If the drive fails, a carriage that acts like 80 kg arrives at 1.33 m/s at the end of its beam. A polyurethane buffer stops it in about 9 mm. This part holds the buffer: mean force 8 kN, with a peak of perhaps 16 kN, along the beam.

Datum: the beam's top face and the plane of the buffer's back. The buffer is 50 mm across, with an M10 stud 12 mm long, and its axis is 27 above the beam. The beam's top is a 12 mm aluminium wall over a hollow, open to drilling and tapping from above only.

Behind the buffer's back there are 53 mm to the beam's end. A raised rack seat begins 31.8 mm to one side of the axis, and folded bellows pass 55 mm above the beam. The place is dry but oily. 300 a year.

The push acts 27 mm above the beam, so the block must resist sliding and tipping. A 50 mm cube fits the space and backs almost the whole buffer.

Two M8 screws stand 15 mm behind the buffer face. That puts them 35 mm from the rear edge, about which the block would tip. At 16 kN each is pulled with 16 × 27 / 35 / 2 = 6.2 kN, below its preload. Their heads sit in 15 mm counterbores, 18 deep, out of the bellows' way.

Friction holds about 5 kN. An 8 mm dowel, 36 mm behind the face, takes the remaining 11 kN at 220 MPa in shear. Its bearing in the aluminium is the point to test.

The M10 thread is 15 deep and ends well before the dowel hole. Bright S235 bar is sawn, counterbored, drilled and tapped, then zinc plated. The dowel hole is reamed to 8.03 mm last, since zinc in it could make the dowel bind.

The model, in FreeCAD:

```python
"""Stop block."""

import FreeCAD as App
import Part
from FreeCAD import Vector

X_BUFFER = (50, 30, 10)
X_BUFFER_Z = 27
STOP_BLOCK = (50, 50, 50)
UP = Vector(0, 0, 1)
LEFT = Vector(-1, 0, 0)
THREAD_PITCH = {3: 0.5, 4: 0.7, 5: 0.8, 6: 1, 8: 1.25, 10: 1.5, 12: 1, 14: 1, 16: 1.5, 22: 1.5, 24: 3}
CLEAR = {3: 3.4, 4: 4.5, 5: 5.5, 6: 6.6, 8: 9, 10: 11, 14: 14.5, 40: 40.5}
CAP_HEAD = {3: 5.5, 4: 7, 5: 8.5, 6: 10, 8: 13, 10: 16}
SLIP = {6: 6.03, 8: 8.03}


def seats(way, xs, ys, zs):
    """A grid of places that look along way."""
    xs, ys, zs = (v if isinstance(v, (list, tuple)) else [v] for v in (xs, ys, zs))
    return [(Vector(x, y, z), way) for x in xs for y in ys for z in zs]


def behind(places, grip):
    """The same places, set back by grip and turned to look the other way."""
    return [(point - way * grip, way * -1) for point, way in places]


STOP_SEATS, STOP_DOWEL = seats(UP, 15, (-14, 14), 32), seats(UP, 36, 0, STOP_BLOCK[2])
X_BUFFER_SEAT = seats(LEFT, 0, 0, X_BUFFER_Z)


def drill(shape, places, d, depth):
    for point, way in places:
        shape = shape.cut(Part.makeCylinder(d / 2, depth, point, way * -1))
    return shape


def clear(shape, places, thread, depth):
    return drill(shape, places, CLEAR[thread], depth)


def tap(shape, places, thread, depth, blind=False):
    """Depth counts from the screw's seat; a blind hole is drilled three pitches further."""
    shape = drill(shape, places, thread, depth)
    if blind:
        shape = drill(shape, places, round(thread - THREAD_PITCH[thread], 1), depth + 3 * THREAD_PITCH[thread])
    return shape


part = Part.makeBox(*STOP_BLOCK, Vector(0, -STOP_BLOCK[1] / 2, 0))
part = clear(part, STOP_SEATS, 8, STOP_BLOCK[2])
part = drill(part, behind(STOP_SEATS, 0), CAP_HEAD[8] + 2, STOP_BLOCK[2])  # counterbores
part = drill(part, STOP_DOWEL, SLIP[8], STOP_BLOCK[2])
part = tap(part, X_BUFFER_SEAT, X_BUFFER[2], 15, blind=True)

result = part
Part.show(result)
```
